A red tail light shines from the gap between a robot's deck and its shell. This is the right half.

Datum: midline, at the deck's rear edge, on the shell; x forward, y right, z up.

- Deck edge: straight to y 125, then diagonally to x 69, y 203.
- Deck underside: z 31.6 as far as y 100, 25 at y 125, 9 at y 190.
- Shell: rises 7° forward from z 0, with 1.5 mm of sealant on it.
- LED strip, 100 × 10 × 3 mm, stuck on the lens's inner side; centre at y 60, z 15.
- A mirrored half meets it at the midline.
- It closes the gap against rain.
- No visible screws. Sun and rain; 150 a year.

The gap is about 30 mm high at the midline and shrinks to almost nothing where deck and shell meet at the side. The lens is a solid red strip that fills it and follows the deck's corner, so light guide and weather wall are one piece.

It is 7 mm thick all along, which gives the sealant and the deck's adhesive a seat. The outer face lies 4 mm inside the deck edge, so the deck overhangs it and sheds rain. The top stays 0.1 mm clear of the deck for adhesive. The inner face is upright and flat behind the straight part, where the LED strip sticks.

The top follows the deck's slopes and the foot the shell's 7°, so the section changes toward the side. Resin printing makes that without a mould and, unlike nylon powder, lets the red light through. Bare resin yellows and turns brittle in the sun, though, so the outer face gets a clear UV-blocking lacquer before the lens is fitted. The glued faces are masked meanwhile and stay bare.

The model, in CadQuery:

```python
"""Tail lens right, in the robot's own frame: the brief's datum lies at x -369, y 0, z 455.4, and y points left here, so this half has negative y."""

import math
import cadquery as cq


def sin(degrees):
    return math.sin(math.radians(degrees))


def cos(degrees):
    return math.cos(math.radians(degrees))


def tan(degrees):
    return math.tan(math.radians(degrees))


WALL = 3
SKIN_R = 9
CREASE_Z = 403
SEAM_X = (-372, 345)
DECK_Z, SPINE_Y, SPINE_H, DECK_BEVEL = 490, 108, 4, 14
SPINE_SLOPE, DECK_GAP = 32, 1.5
TAIL_RAMP = (cq.Vector(SEAM_X[0], 0, 455), cq.Vector(-sin(7), 0, cos(7)))
LENS_OUTLINE = [(-365, 0.05), (-365, 123), (-307, 189), (-302, 184), (-358, 120), (-358, 0.05)]  # the first two sides are the outer face, lacquered against UV


def deck_body(inset):
    """The left half of the deck's tail: flat spine, its slope and the bevel outside it."""
    length, side = 100, 200
    top = DECK_Z - inset
    edge = SPINE_Y - inset * tan(SPINE_SLOPE / 2)
    # height of the bevel's plane, carried on to y 0
    bevel = DECK_Z - SPINE_H - inset / cos(DECK_BEVEL) + (SPINE_Y + 2 * SPINE_H) * tan(DECK_BEVEL)
    # where the spine's slope runs into the bevel
    foot = (top + edge * tan(SPINE_SLOPE) - bevel) / (tan(SPINE_SLOPE) - tan(DECK_BEVEL))
    return (
        cq.Workplane("YZ", origin=(SEAM_X[0], 0, 0))
        .polyline([
            (0, CREASE_Z),
            (side, CREASE_Z),
            (side, bevel - side * tan(DECK_BEVEL)),
            (foot, bevel - foot * tan(DECK_BEVEL)),
            (edge, top),
            (0, top),
        ])
        .close()
        .extrude(length)
        .edges(cq.selectors.NearestToPointSelector((SEAM_X[0] + length / 2, edge, top)))
        .fillet(SKIN_R - inset)
    )


def make_tail_lens_left():
    above_ramp = (
        cq.Workplane(cq.Plane(TAIL_RAMP[0] + TAIL_RAMP[1] * DECK_GAP, (0, 1, 0), TAIL_RAMP[1]))
        .rect(600, 600)
        .extrude(100)
    )
    return (
        cq.Workplane("XY", origin=(0, 0, CREASE_Z))
        .polyline(LENS_OUTLINE)
        .close()
        .extrude(100)
        .intersect(deck_body(WALL + 0.1))
        .intersect(above_ramp)
    )


result = make_tail_lens_left().mirror("XZ")
```
